The tilting head of a welding positioner is a steel channel, open below, with 8 mm walls and top, 240 mm wide outside and 84 mm high; 580 N m about its long axis must pass from an end plate to a round bearing boss without twisting it. Needed is the part that stiffens the channel there, 300 a year. Measured from the boss's axis, the boss is 190 mm across and reaches below the channel's walls, the end plate's inner face is 150 mm to the right, and the drive's gearhead begins 96 mm to the left.

An open channel twists easily; closed to a box, it doesn't. A flat plate between the walls, level with their lower edges, makes this stretch about 200 times stiffer in torsion. The moment runs round the box as 580 N m / (2 × 232 × 77 mm) = 16 N/mm, which is under 3 MPa in 6 mm of S235. The plate is laser-cut and welded to walls, end plate and boss.

It measures 210 × 224 mm. A 190.2 mm hole fits round the boss with 0.2 mm to spare and holds it at a second height, so that off-centre work can't rock it in the channel's top alone. The hole breaks out through the left edge, which leaves two arms that reach 60 mm past the boss's axis. They end 36 mm short of the gearhead.

The model, in CadQuery:

```python
"""Head floor. Closes the channel between the boss and the end plate, where it carries the tilting moment"""

import cadquery as cq

WELD_GAP = 0.2
AXIS_X = 20  # the boss's axis; like HEAD_RIGHT and FLOOR_LEFT, from the machine's middle
HEAD_RIGHT = 180
HEAD_W = 240
HEAD_T = 8
END_T = 10
FLOOR_LEFT, FLOOR_T = -40, 6
BOSS_D = 190

left, right = FLOOR_LEFT - AXIS_X, HEAD_RIGHT - END_T - AXIS_X
boss = cq.Workplane("XY").circle((BOSS_D + WELD_GAP) / 2).extrude(FLOOR_T)
plate = (
    cq.Workplane("XY")
    .moveTo((left + right) / 2, 0)
    .rect(right - left, HEAD_W - 2 * HEAD_T)
    .extrude(FLOOR_T)
    .cut(boss)
)

result = plate
```
